This plate spreads a pusher engine's load into the rear of a drone's pod. The engine gives 120 N of thrust and 8 N m, with heat and vibration. We need 120 a year.

Take y from the middle and z from the ground. The plate is glued in a tray-shaped cap whose flat floor is 241.7 mm wide at z = 410 and runs from z = 305.2 to 509.3, with slightly leaning sides and tight round corners. Right behind the plate, in a box in the cap's floor, is a wooden pad for the engine. Four M5 tee nuts go in from the front on a 70 mm square about z = 438, with barrels of 6.4 mm and flanges of 17 mm. The carburettor needs a 36 mm opening at that centre.

A hose ferrule with a 40 mm spigot passes at z = 340. Two longerons, 9 mm deep, arrive at z = 410 with their inner edges at y = ±111. Two upright bearers, 4 mm thick, arrive at y = ±56 with 30 mm tabs centred on z = 345 and 460.

Eight newton metres on bolts 49.5 mm from the centre is only 40 N a bolt, and the thrust presses on the plate with 30 N at each. A flat plate can pass that on if the bearers and longerons are locked into it. I laser-cut it from 4 mm birch plywood, which glues well and needs no tool.

The outline stops 0.15 mm inside the cap's floor, all round, as a glue gap. The bearers' tabs go through slots of 4.3 × 30.3 mm, and the longerons sit in notches 9.3 mm high that are open at the plate's edge. These joints also set the frame square while the glue cures.

The nut holes are 6.5 mm. Between a nut's flange and the nearest slot there is 10 mm of wood. The carburettor's opening is 36 mm and the ferrule's seat 40.3 mm, with about 60 mm of plate left between them.

The part in FreeCAD (millimetres):

```python
"""Firewall plate."""

import FreeCAD as App
import Part
from FreeCAD import Vector
import math

POD_SKIN = 1.3
CAP_SKIN = 1.5
BOND = 0.15
DRAFT = 1.5
FRAME_PLY = 4
THICK_PLY = 9
POD_MID, BELLY_Z = 410, 297
POD_WIDTH, POD_TOP, POD_FULLNESS = 129, 517.5, 9  # at the pod's end
FIREWALL_X = -433
CAP_EDGE = 6
ENGINE_Z = 438
INTAKE_D = 36
FERRULE, FERRULE_Z = (50, 40, 34), 340  # flange, spigot, bore
LONGERON_INSET = 18
BEARER_TAB = 30
BEARER_TAB_ZS = (345, 460)
ENGINE_BOLTS = 70
GEAR_NUT = (6.4, 8, 17, 1.2)
KEEL_Y = 56


def sin(degrees):
    return math.sin(math.radians(degrees))


def cos(degrees):
    return math.cos(math.radians(degrees))


def tan(degrees):
    return math.tan(math.radians(degrees))


def quarter(across, high, fullness, inset):
    """A quarter of a rounded section, from its parting line to its crown, leaning in by the draft."""
    def point(angle):
        c, s = abs(cos(angle)), abs(sin(angle))
        r = (c ** fullness + s ** fullness) ** (-1 / fullness)
        return Vector((across - tan(DRAFT) * high * r * s) * r * c, high * r * s, 0)

    points = []
    for k in range(13):
        angle = 7.5 * k
        way = point(min(angle + 0.1, 90)) - point(max(angle - 0.1, 0))
        points.append(point(angle) + Vector(-way.y, way.x, 0).normalize() * inset)
    return [(across - inset, 0), *((p.x, p.y) for p in points[1:-1]), (0, points[-1].y)]


def pod_arch(x, side, inset):
    """The pod's section above (side 1) or below (side -1) its parting, as one curve."""
    high = POD_TOP - POD_MID if side > 0 else POD_MID - BELLY_Z
    half = quarter(POD_WIDTH, high, POD_FULLNESS, inset)
    points = half + [(-u, v) for u, v in half[-2::-1]]
    curve = Part.BSplineCurve()
    curve.interpolate(Points=[Vector(x, u, POD_MID + side * v) for u, v in points],
                      Parameters=[float(k) for k in range(len(points))])
    return curve.toShape()


FIREWALL_PLATE_X = FIREWALL_X + CAP_SKIN + BOND
ENGINE_BOLT_AT, NUT_SEAT = [(y * ENGINE_BOLTS / 2, z * ENGINE_BOLTS / 2) for y in (-1, 1) for z in (-1, 1)], GEAR_NUT[0] + 0.1


def slot(y, z, width, height):
    """A rectangular cutter through the plate, centred on y and z."""
    return Part.makeBox(25, width, height, Vector(FIREWALL_X, y - width / 2, z - height / 2))


def round_hole(y, z, d):
    """A round cutter through the plate."""
    return Part.makeCylinder(d / 2, 25, Vector(FIREWALL_X, y, z), Vector(1, 0, 0))


def longeron_notches():
    """The longerons' seats in the plate."""
    middle = POD_WIDTH - LONGERON_INSET - BOND + 15
    return [slot(y, POD_MID, 30, THICK_PLY + 2 * BOND) for y in (middle, -middle)]


def bearer_slots():
    """For the tabs of the engine's bearers."""
    return [slot(y, z, FRAME_PLY + 2 * BOND, BEARER_TAB + 2 * BOND) for y in (KEEL_Y, -KEEL_Y) for z in BEARER_TAB_ZS]


def firewall_openings():
    """The carburettor's opening and the ferrule's seat."""
    return [round_hole(0, z, d) for z, d in ((ENGINE_Z, INTAKE_D), (FERRULE_Z, FERRULE[1] + 2 * BOND))]


section = Part.Wire([pod_arch(FIREWALL_PLATE_X, side, POD_SKIN + CAP_EDGE + 1) for side in (1, -1)])
plate = Part.Face(section).extrude(Vector(FRAME_PLY, 0, 0))
cutters = longeron_notches() + bearer_slots()
cutters += [round_hole(y, ENGINE_Z + z, NUT_SEAT) for y, z in ENGINE_BOLT_AT]
cutters += firewall_openings()

result = plate.cut(cutters)
Part.show(result)
```
